Two stainless covers on a crawler's deck are each held at four points. Design the piece that joins cover and deck at one point.

- The cover's side is a vertical 1.5 mm sheet of 304. Its lower edge must stand 2 mm above the deck, to squeeze a foam seal evenly.
- The deck has an M5 thread 9 mm out from the cover's face. The screw's head is 9.5 mm across.
- At the tightest place, along the cover, the deck ends 7.5 mm from the screw's axis on one side, and the cover ends 5.5 mm from it on the other.
- The screw is tightened from above, with no feel for the foam.
- Wet use outdoors; 960 a year.

The screw must be able to go tight without crushing the foam, so the foot stands metal on metal on the deck. It is an angle of 1.5 mm 304 sheet, laser cut with one bend, and it welds readily to the cover's equal sheet.

The upright leg is 11 mm high. Above the bend, 8 mm of it lie flat against the cover's side for welding. The flat leg reaches 14 mm out and has a 5.5 mm hole at 9 mm. The inside bend ends 3 mm from the cover's face and the screw's head begins at 4.25 mm, so the head sits flat.

A width of 11 mm carries the whole head. It ends flush with the cover's end on the tight side and stays 2 mm from the deck's edge on the other. One shape without a hand serves all eight places.

The part in CadQuery (millimetres):

```python
"""Cover foot."""

import cadquery as cq

CLEAR = {3: 3.4, 4: 4.5, 5: 5.5, 6: 6.6, 8: 9}  # ISO 273 medium
cover_t = 1.5
tab_w = 11
tab_h = 11
tab_reach = 14
tab_hole = 9

bend = 2 * cover_t  # outer bend radius; the inner one is cover_t

foot = (
    cq.Workplane("XZ")
    .moveTo(0, tab_h)
    .lineTo(0, bend)
    .tangentArcPoint((bend, 0), relative=False)
    .lineTo(tab_reach, 0)
    .lineTo(tab_reach, cover_t)
    .lineTo(bend, cover_t)
    .tangentArcPoint((cover_t, bend), relative=False)
    .lineTo(cover_t, tab_h)
    .close()
    .extrude(tab_w / 2, both=True)
    .faces("<Z")
    .workplane(origin=(tab_hole, 0, 0))
    .hole(CLEAR[5])
)

result = foot
```
